A thin domed lid on a drone needs a stiff inner rim that holds its hinge and catches and presses its seal. Sizes are in mm from the body axis and arm plane.

1. The lid's inside is an ellipse, half axes 174.7 across and 115.7 up; its edge has radius 155. It has a 12.6 hole over each catch, and a notch for the hinge.
2. Below, a ledge at height 54 carries a 5 x 5 foam seal, mostly between radii 143 and 149. Squeeze it by 0.8 to 1.6; it pushes back with about 90 N in all.
3. The hinge leaf is 25 wide, reaches 16 inward from a pin at y = -156, and has its upper face at 58.5. Its 2.2 mm screws, 6.5 long, are at (±8, -144).
4. M4 catch screws at radius 143, bearings 30° and 150°, seat at 64.5. A 7 mm clip, 9 below the seat, keeps each in the lid.
5. Batteries may fill 213 x 193, with corners of radius 10, centred, up to 69.5.

Outdoor use; 120 a year.

One ring has to follow a dome, dodge the batteries and hold three fittings. Printed PA12 gives that shape in one piece, and 120 a year would not pay for a mould.

The outer face follows the dome 0.1 mm inside it, leaving room for adhesive all round. The underside stands 3.4 mm above the ledge, so the 5 mm seal is squeezed by 1.6 mm. Two small feet under each catch boss reach the ledge and fix that squeeze. Turn the screw only until they bear: the two have 21 mm² between them, and at 45 MPa they yield under some 950 N, which an M4 screw gives at about 0.8 N m.

The ring runs from radius 137.5 to 149.5, and reaches further in at the catches and the hinge. At the battery corners it is cut back to radius 141. Its top is at 69.5 mm, cut down to 66 at the battery corners and raised to 74 round the catches, where it closes each screw well against the dome. A well 8.4 mm wide under each boss takes the clip. The hinge leaf lies in a mortise with 1.8 mm pilot holes for its screws.

The model, in FreeCAD:

```python
"""Canopy frame. Bonded inside the canopy's edge: it stiffens the dome, bears on the gasket, and takes the hinge and the catches. Its bond face ends in a land of about 2 at rim and top."""

import math
import FreeCAD as App
import Part
from FreeCAD import Vector

BOND, PAINT_T = 0.1, 0.1  # adhesive gap a side; primer and paint
CLEAR = {2.5: 2.9, 3: 3.4, 4: 4.5, 5: 5.5}  # ISO 273 medium
BODY_R, DOME_H, SKIN = 176, 117, 1.3
SEAM_Z = 54
HATCH_FLAT, HATCH_LUG_R, HATCH_ROUND = 132, 13, 8
HINGE_Y = -156
HINGE_L = 25
HINGE_LEAF = 16
KNUCKLE_D = 4.4
CANOPY_LEAF_HOLES = [(x, HINGE_Y + 12) for x in (-8, 8)]
LEAF_PILOT = 1.8
FRAME_Z = SEAM_Z + PAINT_T + KNUCKLE_D
HINGE_NOTCH = (HINGE_L + 1, 13, 2)
FRAME_H = 10
FRAME_GAP = 3.4
FRAME_IN_R = 137.5
FRAME_OUT_R = 149.5
FRAME_TOP, FRAME_LUG, FRAME_DIP = 69.5, (16, 74), (26, 66)  # the frame's flat top; width and top at each catch, and at each corner of the packs
CATCH_BEARINGS, CATCH_R, CATCH_Z, CATCH_BOSS_D, CATCH_BOSS_HOLE, CATCH_FOOT_L = (30, 150), 143, 64.5, 12, 12.6, 6  # sunk in the dome
CATCH_D = 4
CLIP = (7, 3.2, 0.6)
CLIP_ROOM = (8.4, 7)
sin = lambda a: math.sin(math.radians(a))
cos = lambda a: math.cos(math.radians(a))
PACK_CORNER = 10
PACK_Y = 49
PACK_MOST, PACK_ROOM = (213, 95, 70), 3  # the bay takes packs up to this size
BAY = (PACK_MOST[0] + 2 * PACK_ROOM, 2 * (PACK_Y + PACK_ROOM) + PACK_MOST[1], PACK_CORNER + PACK_ROOM)
CATCHES = [(CATCH_R * cos(a), CATCH_R * sin(a)) for a in CATCH_BEARINGS]
Z = Vector(0, 0, 1)


def polar(r, a):
    return Vector(r * cos(a), r * sin(a), 0)


def box(length, width, height, x, z):
    """Centred on (x, 0), standing on z."""
    return Part.makeBox(length, width, height, Vector(x - length / 2, -width / 2, z))


def turned(shape, a):
    return shape.rotated(Vector(0, 0, 0), Z, a)


def hatch_outline(radius):
    """Round, with a flat for the hinge and a lug for each catch; the offset rounds its corners."""
    r, lug_r = radius - HATCH_ROUND, HATCH_LUG_R + HATCH_ROUND
    half = math.degrees(math.acos((r ** 2 + CATCH_R ** 2 - lug_r ** 2) / (2 * r * CATCH_R)))
    flat = math.degrees(math.asin((HATCH_FLAT - HATCH_ROUND) / r))
    edges = []
    start = -flat
    for a in CATCH_BEARINGS:
        edges.append(Part.Arc(polar(r, start), polar(r, (start + a - half) / 2), polar(r, a - half)).toShape())
        edges.append(Part.Arc(polar(r, a - half), polar(CATCH_R - lug_r, a), polar(r, a + half)).toShape())
        start = a + half
    end = 180 + flat
    edges.append(Part.Arc(polar(r, start), polar(r, (start + end) / 2), polar(r, end)).toShape())
    edges.append(Part.LineSegment(polar(r, end), polar(r, -flat)).toShape())
    return Part.Face(Part.Wire(edges)).makeOffset2D(HATCH_ROUND)


low, (lug_w, lug_top), (dip_w, dip_top) = SEAM_Z + FRAME_GAP, FRAME_LUG, FRAME_DIP
corner = math.degrees(math.atan2(BAY[1] / 2 - BAY[2], BAY[0] / 2 - BAY[2]))

dome_r, dome_h = BODY_R - SKIN - BOND, DOME_H - SKIN - BOND
ellipse = Part.Ellipse(Vector(dome_r, 0, 0), Vector(0, 0, dome_h), Vector(0, 0, 0))
bond = ellipse.toShape(math.acos(FRAME_OUT_R / dome_r), math.asin(lug_top / dome_h))
rim, top = bond.valueAt(bond.FirstParameter), bond.valueAt(bond.LastParameter)
outline = Part.makePolygon([top, Vector(0, 0, lug_top), Vector(0, 0, low), Vector(FRAME_OUT_R, 0, low), rim])
frame = Part.Face(Part.Wire([bond] + outline.Edges)).revolve(Vector(0, 0, 0), Z, 360)

hatch = hatch_outline(FRAME_IN_R).extrude(Vector(0, 0, DOME_H))
bay = box(BAY[0] - PACK_ROOM, BAY[1] - PACK_ROOM, DOME_H, 0, 0)
uprights = [e for e in bay.Edges if e.BoundBox.ZLength > DOME_H / 2]
bay = bay.makeFillet(BAY[2] - PACK_ROOM / 2, uprights)
frame = frame.cut(hatch).cut(bay)

# the lugs stand higher, and close each catch's well against the dome
above = Part.makeCylinder(BODY_R, FRAME_H, Vector(0, 0, FRAME_TOP))
for a in CATCH_BEARINGS:
    above = above.cut(turned(box(BODY_R + 1, lug_w, FRAME_H, (BODY_R + 1) / 2, FRAME_TOP), a))
frame = frame.cut(above)

for a in (corner, 180 - corner, 180 + corner, -corner):
    frame = frame.cut(turned(box(dip_w, dip_w, FRAME_H, FRAME_IN_R, dip_top), a))

for a in CATCH_BEARINGS:  # each boss stands on the ledge on two feet, which set the gasket's squeeze
    foot = Vector(CATCH_R, 0, SEAM_Z)
    boss = Part.makeCylinder(CATCH_BOSS_D / 2, CATCH_Z - SEAM_Z, foot)
    frame = frame.fuse(turned(boss, a))
    cuts = [
        Part.makeCylinder(CLIP_ROOM[0] / 2, CLIP_ROOM[1], foot),
        box(CATCH_BOSS_D, CLIP[0] + 0.6, FRAME_GAP, CATCH_R, SEAM_Z),
        Part.makeCylinder(CLEAR[CATCH_D] / 2, 3 * FRAME_H, foot),
    ]
    for side in (-1, 1):  # square ends
        cuts.append(box(CATCH_BOSS_D - CATCH_FOOT_L, CATCH_BOSS_D, FRAME_GAP, CATCH_R + side * CATCH_BOSS_D / 2, SEAM_Z))
    for c in cuts:
        frame = frame.cut(turned(c, a))

for x, y in CATCHES:
    frame = frame.cut(Part.makeCylinder(CATCH_BOSS_HOLE / 2, 2 * FRAME_H, Vector(x, y, CATCH_Z)))

# mortise for the leaf
mortise = box(HINGE_NOTCH[0], 2 * HINGE_LEAF + 0.6, FRAME_H, 0, FRAME_Z - FRAME_H)
frame = frame.cut(mortise.translated(Vector(0, HINGE_Y, 0)))
for x, y in CANOPY_LEAF_HOLES:
    frame = frame.cut(Part.makeCylinder(LEAF_PILOT / 2, FRAME_H, Vector(x, y, FRAME_Z)))

result = frame.removeSplitter()
Part.show(result)
```
